- The point that holds the free end of a pipe or vessel in a welding lathe; it turns with the work.
- Work: 60° centre holes, 3 to 12 mm across at the mouth.
- Holder: an insulating cup with a 9 mm bore, 11 mm deep, and a flat face round it out to 17 mm. The tip must stay in when the work is removed, and must not touch metal behind the cup.
- Thrust: 500 N, rising to 800 N as hot work grows. Across the axis: 225 N.
- The torch works close by, so the tip should be short and slim.
- It wears and gets knocked in hire use, and is replaced as a spare.
- 80 a year for new machines.

A 60° cone matches the holes. It runs from a 1 mm flat to 14 mm across, which covers every hole up to 12 mm with some to spare. The flat saves the point from chipping.

O1 tool steel is turned from both ends and hardened, so that the cone keeps its shape against steel work. The point and the shank are then ground, which keeps them in line.

Behind the cone, a 2.8 mm rim at full diameter forms a shoulder. It passes the thrust to the cup's face, over a broad ring instead of the cup's floor. The shank is 10 mm long in an 11 mm bore, so it can't bottom. At 9.05 mm it presses in with 0.05 mm of grip.

The whole piece is 24 mm long, and 14 mm of it stands out. In a 3 mm hole, the work bears about 12 mm in front of the shoulder: 225 × 12/72 = 38 MPa of bending in the shank.

A worn tip has to be drawn out from the front, as the cup's bore is blind, and a puller would slip off the smooth cone and a plain rim. So the rim has a groove for a puller's split jaws, 1.2 mm wide and 1 mm deep, starting 1 mm in front of the shoulder. The jaws pull on the lip in front of the groove, which is 0.6 mm thick at its edge and 2.3 mm at the groove's floor.

CAD program (CadQuery, mm):

```python
"""Centre tip."""

import math
import cadquery as cq

LEAD_IN = 0.5  # chamfer on seats, spigots and shaft ends
WORK_END = 725
CENTRE_NOSE_X = 735
TIP_D = 14
TIP_SHANK = 9
TIP_WALL, TIP_SEAT, TIP_GRIP = 2, 11, 0.05  # a laminate cup insulates the tip, so that no welding current enters the tailstock
TIP_GROOVE_W, TIP_GROOVE_DEPTH, TIP_GROOVE_BACK = 1.2, 1, 1  # for a puller's split jaws; the last is its distance from the shoulder

TIP_SLOPE, TIP_FLAT, TIP_COLLAR_X = math.tan(math.radians(30)), 1, CENTRE_NOSE_X - TIP_WALL
TIP_CONE_L = (TIP_D - TIP_FLAT) / 2 / TIP_SLOPE
TIP_L = TIP_COLLAR_X - WORK_END + (4 - TIP_FLAT / 2) / TIP_SLOPE

collar_r, shank_r, shank_end = TIP_D / 2, (TIP_SHANK + TIP_GRIP) / 2, TIP_SEAT - 1

# A half section of (radius, z) points, turned about z.
tip = (
    cq.Workplane("XZ")
    .polyline([
        (0, -TIP_L),
        (TIP_FLAT / 2, -TIP_L),
        (collar_r, TIP_CONE_L - TIP_L),
        (collar_r, -LEAD_IN),
        (collar_r - LEAD_IN, 0),
        (shank_r, 0),
        (shank_r, shank_end - LEAD_IN),
        (shank_r - LEAD_IN, shank_end),
        (0, shank_end),
    ])
    .close()
    .revolve(360, (0, 0), (0, 1))
)

floor, back = TIP_D / 2 - TIP_GROOVE_DEPTH, -TIP_GROOVE_BACK
front = back - TIP_GROOVE_W
groove = cq.Workplane("XY", origin=(0, 0, front)).circle(TIP_D).circle(floor).extrude(TIP_GROOVE_W)

result = tip.cut(groove)  # puller groove
```
